This is the right-hand carrying handle of a hot steam pot, 264 mm across, and it must also stop the pot's lid at the end of its closing turn. Heights count from the top of a steel bracket's web, which has two 5.5 mm holes 163 mm from the pot's axis and 10 mm either side of the middle for M5 screws from below; the bracket is 48 mm wide, 15.5 mm high from 2 mm under that face, and ends 172 mm out. A block on the lid, 146 to 188 mm out with its underside 18.5 mm up, swings forward and must stop with its front face 42 mm in front of the middle, pushing with about 130 N; the rest of the lid's handle also passes 18.5 mm up, except for a window above the stop, 130 to 183 mm out, with its top 25 mm up. The lid's lock lever swings down in front of the handle, as near as 47 mm to the middle; when the lid turns, the lever passes over the stop with its underside 21 mm up, and the lid can sink 0.6 mm on its gasket. A hand lifts with 90 N at 195 mm, the metal reaches 140 °C, and 2,000 are made a year.

Glass-filled PBT stands the heat beside the pot and is stiff enough for a hollow grip. The handle is an injection-moulded shell with 3 mm walls, 92 mm wide, open below so that it leaves a simple mould. Its top lies 16.5 mm above the bracket's web, 2 mm under the swinging lid handle.

Two bosses stand on the web and take 8 mm long M5 inserts. A cross rib at 175 mm, just beyond the bracket's end, reaches 12 mm below the bracket and keeps fingers that curl up into the grip off hot steel. It also protects fingers laid flat under the grip: the M5 screw heads hang 3.7 mm below the bracket, 8.3 mm short of the rib's edge. A rib that reached only 4 mm down would leave those fingers 0.3 mm. The shell stays at least 0.4 mm clear of the pot.

The stop is a rib along the front edge, 37 mm long and 3.6 mm thick, standing 3.5 mm above the top. It overlaps the lid's block by 1.5 mm. Its top is 1 mm under the passing lock lever, and still 0.4 mm under it if the lid sinks 0.6 mm. A rib 4 mm high would leave only 0.5 mm, and the lever would catch on it with the lid sunk. With 130 N about 2.75 mm above its root it sees 358 / (37 × 3.6² / 6) = 4.5 MPa.

The part in CadQuery (millimetres):

```python
"""Catch handle. The right lower handle: its rib stops the lid.

The top of the bracket's web lies at z = -27.5, the pot's axis at x = y = 0, and the front toward -Y.
"""

from math import radians, tan
import cadquery as cq

WALL, DRAFT = 3, 0.6  # mouldings
TAPER = tan(radians(DRAFT))
POT_R = 132
HANDLE_HALF = 46
HANDLE_X = 205.5
GRIP_Z = -11
GRIP_UNDER = -34
GRIP_BULGE = 6
GRIP_SIDE = [(169, GRIP_UNDER), (157, -38.5), (129, -61.5), (110, -61.5)]
GRIP_RIB = [(178, GRIP_UNDER + 4), (165, -39), (144, -62), (133, -64), (110, -64)]
STOP_RIB = (144, 181, 3.5)  # the lock lever passes 1 mm above it
SHEET, INSERT_D, INSERT_L, BOSS_D = 2, 6, 8, 11.5  # brackets and their screws
GUARD_X, GUARD_UNDER = 175, -41.5  # a wall that keeps fingers off the hot bracket and its screw heads
POT_BRACKET = dict(web=-29.5, screws=[(163, -10), (163, 10)])
BLOCK_FACE = 42


def rod(d, z0, z1, slope=0.0):
    """A cylinder, or a cone of diameter d at z0 whose radius grows by slope on the way to z1."""
    r0, r1 = d / 2, d / 2 + slope * abs(z1 - z0)
    return (
        cq.Workplane("XZ")
        .polyline([(0, z0), (r0, z0), (r1, z1), (0, z1)])
        .close()
        .revolve(360, (0, 0), (0, 1))
    )


def handle_plan(start, end, bulge, inset, z0, z1, full):
    """A handle seen from above, drafted from its full size at the height full."""
    sections = []
    for z in (z0, z1):
        less = inset + (z - full) * TAPER
        half, tip = HANDLE_HALF - less, end - less
        section = (
            cq.Sketch()
            .segment((tip, half), (start + less, half))
            .segment((start + less, half), (start + less, -half))
            .segment((start + less, -half), (tip, -half))
            .arc((tip, -half), (tip + bulge, 0), (tip, half))
            .assemble()
            .vertices(">X")
            .fillet(6.5 - less)
            .reset()
        )
        sections.append(section.moved(cq.Location(cq.Vector(0, 0, z))))
    return cq.Workplane("XY").placeSketch(*sections).loft(ruled=True)


def boss(face, roof):
    """A boss for an M5 heat-set insert, hanging from the roof down to face."""
    return (
        rod(BOSS_D, face, roof + 3 * WALL, TAPER)
        .cut(rod(INSERT_D, face, face + INSERT_L))
        .cut(rod(INSERT_D - 0.2, face + INSERT_L, roof, -2 * TAPER))
    )


def rib(x0, x1, y, thick, z0, z1):
    return (
        cq.Workplane("XY", origin=((x0 + x1) / 2, y, z0))
        .rect(x1 - x0, thick)
        .extrude(z1 - z0, taper=-DRAFT)
    )


def grip(end, inset):
    """A lower handle as a solid, before its underside is cut."""
    return (
        handle_plan(110 - 2 * inset, end, GRIP_BULGE, inset, -70, GRIP_Z - inset, GRIP_UNDER)
        .faces(">Z")
        .edges("not <X")
        .fillet(max(2 - inset, 0.8))
    )


def below(line):
    points = [(240, -80), (240, line[0][1]), *line, (100, line[-1][1]), (100, -80)]
    return cq.Workplane("XZ").polyline(points).close().extrude(60, both=True)


def pot_room():
    return rod(2 * POT_R + 0.8, 0, -80, TAPER)


def lower_handle(end):
    web = POT_BRACKET["web"] + SHEET

    # ribs and bosses
    inside = (
        rib(115, 240, -31, 1.3, -66, GRIP_Z)
        .union(rib(115, 240, 31, 1.3, -66, GRIP_Z))
        .cut(below(GRIP_RIB))
        # the guard hangs below the side walls; its ends are set in, so that they draw from the mould
        .union(rib(GUARD_X - 0.7, GUARD_X + 0.7, 0, 2 * HANDLE_HALF - 5, GUARD_UNDER, GRIP_Z))
    )
    for x, y in POT_BRACKET["screws"]:
        inside = inside.union(boss(web, GRIP_Z - WALL).translate((x, y, 0)))
    inside = inside.intersect(grip(end, WALL / 2))

    return (
        grip(end, 0)
        .cut(grip(end, WALL))
        .cut(below(GRIP_SIDE))
        .union(inside)
        .cut(pot_room())
    )


x0, x1, high = STOP_RIB
stop = (
    cq.Workplane("XY", origin=((x0 + x1) / 2, -BLOCK_FACE - 1.75, GRIP_Z - 2.5))
    .rect(x1 - x0, 3.6)
    .extrude(high + 2.5, taper=DRAFT)
)

result = lower_handle(HANDLE_X).union(stop)
```
